- Stub axle for the idler wheel of a robot's track, held at one end only.
- Datum: inner face of the 8 mm steel slide that carries it in a 15 mm bore; outward is plus.
- An M8 x 16 screw with a 2 mm washer pulls it in from the inner side.
- Two bearings 15 x 28 x 7, inner rings 19.2 across, with a 43 mm spacer between them. The stack runs from 10 to 67.
- The idler must come off outward with simple pliers.
- Worst load: 750 N across the axle at 38, when the track jams.
- The axle itself stands still. Mud, rain, -10 to 45 °C.
- Ten a year.

Out in the mud and without a coat, the axle wants stainless, and 303 turns well. Its diameter comes from the bearings, so the question is whether 15 mm is enough. The worst section is at the slide's outer face, 30 mm from the load, with the M8 thread inside: 750 x 30 = 22,500 N mm on 304 mm³ is 74 MPa. That is safe.

A collar, 19 mm across and 2 thick, seats on the slide and stops the first inner ring without touching its seal. The spigot begins 0.5 mm inside the slide's inner face, so the washer presses on the slide and the screw draws the collar tight. The thread is 17 deep, more than the screw needs.

At 67 mm a groove, 14.3 across and 1.1 wide, takes a standard 15 x 1 circlip, which pliers remove.

The model, in CadQuery:

```python
"""Idler axle."""

import cadquery as cq

PITCH_OF = {2: 0.4, 3: 0.5, 4: 0.7, 5: 0.8, 6: 1.0, 8: 1.25}  # metric coarse
LEAD_IN = 0.4

IDLER_W = 58
SLIDE_T = 8
AXLE_COLLAR = 2
CLIP_GROOVE = 14.3
CLIP_GROOVE_W = 1.1
AXLE_CLIP = SLIDE_T + 1 + IDLER_W
AXLE_OUT = [
    (14.98 / 2 - LEAD_IN, 0.5),
    (14.98 / 2, 0.5 + LEAD_IN),
    (14.98 / 2, SLIDE_T),
    (19 / 2 - LEAD_IN, SLIDE_T),
    (19 / 2, SLIDE_T + LEAD_IN),
    (19 / 2, SLIDE_T + AXLE_COLLAR - LEAD_IN),
    (19 / 2 - LEAD_IN, SLIDE_T + AXLE_COLLAR),
    (14.99 / 2, SLIDE_T + AXLE_COLLAR),
    # groove for DIN 471 15 x 1
    (14.99 / 2, AXLE_CLIP - (14.99 - CLIP_GROOVE) / 4),
    (14.99 / 2 - (14.99 - CLIP_GROOVE) / 4, AXLE_CLIP),
    (CLIP_GROOVE / 2, AXLE_CLIP),
    (CLIP_GROOVE / 2, AXLE_CLIP + CLIP_GROOVE_W),
    (14.9 / 2 - (14.9 - CLIP_GROOVE) / 4, AXLE_CLIP + CLIP_GROOVE_W),
    (14.9 / 2, AXLE_CLIP + CLIP_GROOVE_W + (14.9 - CLIP_GROOVE) / 4),
    (14.9 / 2, AXLE_CLIP + 3 - LEAD_IN),
    (14.9 / 2 - LEAD_IN, AXLE_CLIP + 3),
]
AXLE_THREAD = 17


def drill_depth(size, depth):
    return depth + 2.5 * PITCH_OF[size]


axle = (
    cq.Workplane("XZ")
    .polyline([(0, AXLE_OUT[0][1]), *AXLE_OUT, (0, AXLE_OUT[-1][1])])
    .close()
    .revolve(360, (0, 0, 0), (0, 1, 0))
)

# Blind thread, and the tap drill's run-out under it.
thread = cq.Workplane("XY", origin=(0, 0, AXLE_OUT[0][1])).circle(8 / 2).extrude(AXLE_THREAD)
drill = (
    cq.Workplane("XY", origin=(0, 0, AXLE_OUT[0][1]))
    .circle((8 - PITCH_OF[8]) / 2)
    .extrude(drill_depth(8, AXLE_THREAD))
)

result = axle.cut(thread).cut(drill)
```
